The robot is an inflated ball that rolls on its outer coat, and that coat is your part. It covers a soft PVC bladder, 1 mm thick and 302 mm in outside radius, whose two poles are cut away.

At each pole the bladder is clamped under an aluminium ring, 436 mm in outside diameter, lying between 209 and 217 mm from the ball's centre along the axle. A hub seals against the ring's outer end face, so that face must stay clean. The coat has to bond to both bladder and ring sides, and leave no edge that grass or stones can lift.

Inside pressure is up to 0.35 bar. The coat flexes at every turn, over sand, wet ground and 30 mm stones. We make two a year and have no money for steel moulds.

Polyurethane elastomer suits the wear and the flexing, and a cold-curing grade can be cast straight round the clamped bladder. For two a year, half moulds routed from tooling foam are enough, with a rigid core behind the bladder. Spraying would need no mould, but the thickness would depend on the hand.

The coat is 3 mm thick, to a radius of 305 mm. Even if it carried all the pressure alone, the stress would be 0.035 × 302 / (2 × 3) = 1.8 MPa.

The edge needs the most care. The coat runs up the side of each ring as a lip 1 mm thick, and stops 1 mm short of the end face, which stays clean for the hub. The lip's corner lies 307.6 mm from the centre, outside the sphere. So the surface leaves the sphere along a tangent and runs straight for the last 40 mm, and only the lip's 1 mm end is left to catch on.

The model, in build123d:

```python
"""Skin."""

import math
from build123d import *

BALL_R = 305
SKIN_T = 3
BLADDER_R = BALL_R - SKIN_T
RIM_R = 218
RING_T = 8
OUTER_RING_AT = 209
HUB_AT = OUTER_RING_AT + RING_T
SKIN_LIP = (RIM_R + 1, HUB_AT - 1)  # the coat runs up the side of the outer ring


def polar(radius, angle):
    return radius * math.cos(math.radians(angle)), radius * math.sin(math.radians(angle))


def skin_section():
    """The outside of the coat: a sphere that runs out along a tangent into a lip round each outer ring."""
    lip_r, lip_z = SKIN_LIP
    runout = polar(BALL_R, math.degrees(math.atan2(lip_z, lip_r) - math.acos(BALL_R / math.hypot(lip_r, lip_z))))
    with BuildSketch(Plane.XZ) as section:
        with BuildLine():
            ThreePointArc(runout, (BALL_R, 0), (runout[0], -runout[1]))
            Polyline((runout[0], -runout[1]), (lip_r, -lip_z), (RIM_R, -lip_z), (RIM_R, -OUTER_RING_AT))
            ThreePointArc((RIM_R, -OUTER_RING_AT), (BLADDER_R, 0), (RIM_R, OUTER_RING_AT))
            Polyline((RIM_R, OUTER_RING_AT), (RIM_R, lip_z), SKIN_LIP, runout)
        make_face()
    return section.sketch


with BuildPart() as skin:
    revolve(skin_section(), Axis.Z)

result = skin.part
```
